Design the small gear that turns freely on a 1.47 mm ground shaft in a servo's gear train. Datum is the top of the shaft's 2.4 mm collar, which it rests on; the next part on the shaft begins 3.45 mm above.

It is driven through a brass wheel, 0.8 mm thick with a plain 2.5 mm bore, which must sit from 0.75 to 1.55 mm and never slip. A neighbouring wheel turns below that one, with its top at 0.5 mm and its teeth passing 1.45 mm from the shaft's axis. The pinion itself drives a 31-tooth brass wheel at 3.1:1: module 0.3, profile shift -0.3, 20° flanks, 6.15 mm away, between 1.9 and 3.3 mm high.

It carries 32 mN m at stall and turns at up to 1,300 rpm, greased. Play on the shaft shows up as slop at the servo's horn. We need 200,000 a year.

With ten teeth the force is 32 / 1.5 = 21 N on a pitch radius of 1.5 mm, so this gear is steel. Teeth, spigot and bore in one tiny piece suit metal injection moulding: at this volume the mould replaces several cuts. The bore is then broached to 1.5 mm, which leaves 0.03 mm of play.

A shift of +0.3 matches the wheel and strengthens the roots, leaving 0.46 mm of steel between root and bore. The teeth are 1.8 mm long and cover the driven wheel's full width.

The spigot goes right through the brass wheel, which seats against the ends of the teeth. Ten serrations, one under each tooth, stand 0.08 mm proud of the 2.5 mm bore and bite into the brass. They are half a pitch wide, so the brass has somewhere to go. The spigot projects 0.75 mm below the wheel and runs on the collar, which holds the wheel 0.25 mm clear of its neighbour.

The part in build123d (millimetres):

```python
"""Third pinion."""

from collections import namedtuple
from math import acos, cos, pi, radians, sin, tan
from build123d import *

Gear = namedtuple("Gear", "module teeth shift backlash pressure_angle", defaults=[20])
THIRD_WHEEL = Gear(0.3, 32, -0.35, 0.03)
THIRD_PINION = Gear(0.3, 10, 0.3, 0.01)


def tip_d(gear):
    return gear.module * (gear.teeth + 2 + 2 * gear.shift)


def root_d(gear):
    return gear.module * (gear.teeth - 2.5 + 2 * gear.shift)


EDGE_BREAK = 0.1
SENSOR_BORE = 1.5
BITE = 0.08
SERRATION_SHARE = 0.5  # of the pitch: narrow serrations sink into the brass, and the spigot's bore keeps its size
Cluster = namedtuple("Cluster", "wheel pinion bore seat stand_off wheel_t pinion_l")
THIRD = Cluster(THIRD_WHEEL, THIRD_PINION, SENSOR_BORE, 2.5, 0.75, 0.8, 1.8)


def cluster_h(cluster):
    return cluster.stand_off + cluster.wheel_t + cluster.pinion_l


UP = (Align.CENTER, Align.CENTER, Align.MIN)


def polar(radius, angle):
    return radius * cos(angle), radius * sin(angle)


def gear_outline(gear):
    """Involute teeth with round roots, the first on +x; each flank is the arc through three points of its involute."""
    alpha = radians(gear.pressure_angle)
    pitch_r = gear.module * gear.teeth / 2
    base_r, root_r, tip_r = pitch_r * cos(alpha), root_d(gear) / 2, tip_d(gear) / 2
    thickness = gear.module * (pi / 2 + 2 * gear.shift * tan(alpha)) - gear.backlash

    def half_angle(radius):
        roll = acos(min(base_r / radius, 1))
        return thickness / (2 * pitch_r) + tan(alpha) - alpha - tan(roll) + roll

    foot_r = max(base_r, root_r + 0.4 * gear.module)
    flank = [(r, half_angle(r)) for r in (foot_r, 0.6 * foot_r + 0.4 * tip_r, tip_r)]
    foot, tip, step = flank[0][1], flank[2][1], 2 * pi / gear.teeth
    with BuildSketch() as outline:
        with BuildLine():
            for at in (k * step for k in range(gear.teeth)):
                for side in (-1, 1):
                    ThreePointArc(*[polar(r, at + side * half) for r, half in flank])
                ThreePointArc(polar(tip_r, at - tip), polar(tip_r, at), polar(tip_r, at + tip))
                ThreePointArc(polar(foot_r, at + foot), polar(root_r, at + step / 2), polar(foot_r, at + step - foot))
        make_face()
    return outline.sketch


def narrow_serration(root, tip, count):
    """The corners of a straight knurl between two diameters, with a land between the teeth, which takes the metal that they push aside."""
    tooth = ((root, -SERRATION_SHARE / 2), (tip, 0), (root, SERRATION_SHARE / 2))
    return [polar(d / 2, 2 * pi * (k + share) / count) for k in range(count) for d, share in tooth]


def facing_down(z, at=(0, 0)):
    return Plane((*at, z), x_dir=(1, 0, 0), z_dir=(0, 0, -1))


cluster = THIRD

spigot_l, seat_r = cluster.stand_off + cluster.wheel_t, cluster.seat / 2
with BuildPart() as pinion:
    with BuildSketch():
        Polygon(*narrow_serration(cluster.seat - BITE, cluster.seat + 2 * BITE, cluster.pinion.teeth), align=None)
    extrude(amount=spigot_l)
    Cone(seat_r - EDGE_BREAK, seat_r - EDGE_BREAK + spigot_l / 2, spigot_l, align=UP, mode=Mode.INTERSECT)
    extrude(Plane.XY.offset(spigot_l) * gear_outline(cluster.pinion), cluster.pinion_l)
    with Locations(facing_down(0), Plane.XY.offset(cluster_h(cluster))):
        CounterSinkHole(cluster.bore / 2, cluster.bore / 2 + EDGE_BREAK, counter_sink_angle=90)

result = pinion.part
```
